Two coupling pins and two spring plungers, all ground to 19.92 mm, slide up and down in a robot's towing head, and each needs a guide. The head has a 10 mm aluminium plate on top with a 26 mm reamed hole for each. A steel ring lies 60 mm below the plate's underside, and a plastic yoke with a 28.3 mm bore reaches up 14 mm from that ring round the pins' guides.

A pin is 70 mm long. When it is up, its foot is 29 mm below the plate's top face, and it can be pressed down 41 mm, to the ring. The trolley pulls at it with up to 150 N sideways, 18 mm above the plate. Nobody will oil it, and produce drips on it. That makes 200 guides a year.

A stainless pin that runs dry in aluminium would gall, so the guide is phosphor bronze, turned and reamed from bar. It is one plain sleeve, 70 mm long, from the ring to the plate's top, so the pin stays guided over all of its 41 mm.

With the pin up, 150 N at 18 mm above the plate gives 150 × 18 / 29 = 93 N at its foot and 243 N at the sleeve's mouth. Even on 10 mm of length that is just over 1 MPa.

The upper 10 mm is 26.05 mm across and pressed into the plate. Below it the outside grows to 28 mm, and that shoulder sets the depth and stops the sleeve from creeping upward. The 20 mm bore gives the pin 0.08 mm of play, and the press fit can take at most about 0.05 mm of it. On the two pins' guides, the lower end stands in the yoke with 0.15 mm around it.

The model, in OpenSCAD:

```openscad
// Pin sleeve.

$fn = 96;

LEAD_IN = 0.5;
BAR_Z = 286;
BAR_T = 10;
INDEX_Z = 221;
INDEX_T = 5;
DRUM_Z = INDEX_Z + INDEX_T;
PIN_D = 20;
SLEEVE_D = 28;
SLEEVE_SEAT = 26;

DRUM_H = BAR_Z - DRUM_Z;
SLEEVE_R = (SLEEVE_SEAT + 0.05) / 2;  // 0.05 tight in the aluminium plate

// A through bore with a lead-in at both mouths, from the top down.
function bore(d, length) = [
    [d / 2 + LEAD_IN, length],
    [d / 2, length - LEAD_IN],
    [d / 2, LEAD_IN],
    [d / 2 + LEAD_IN, 0]
];

SLEEVE_OUTSIDE = [
    [SLEEVE_D / 2 - 1, 0],
    [SLEEVE_D / 2, 1],
    [SLEEVE_D / 2, DRUM_H],
    [SLEEVE_R, DRUM_H],
    [SLEEVE_R, DRUM_H + BAR_T - 1],
    [SLEEVE_R - LEAD_IN, DRUM_H + BAR_T]
];
SLEEVE_INSIDE = bore(PIN_D, DRUM_H + BAR_T);

rotate_extrude()
    polygon(concat(SLEEVE_OUTSIDE, SLEEVE_INSIDE));
```
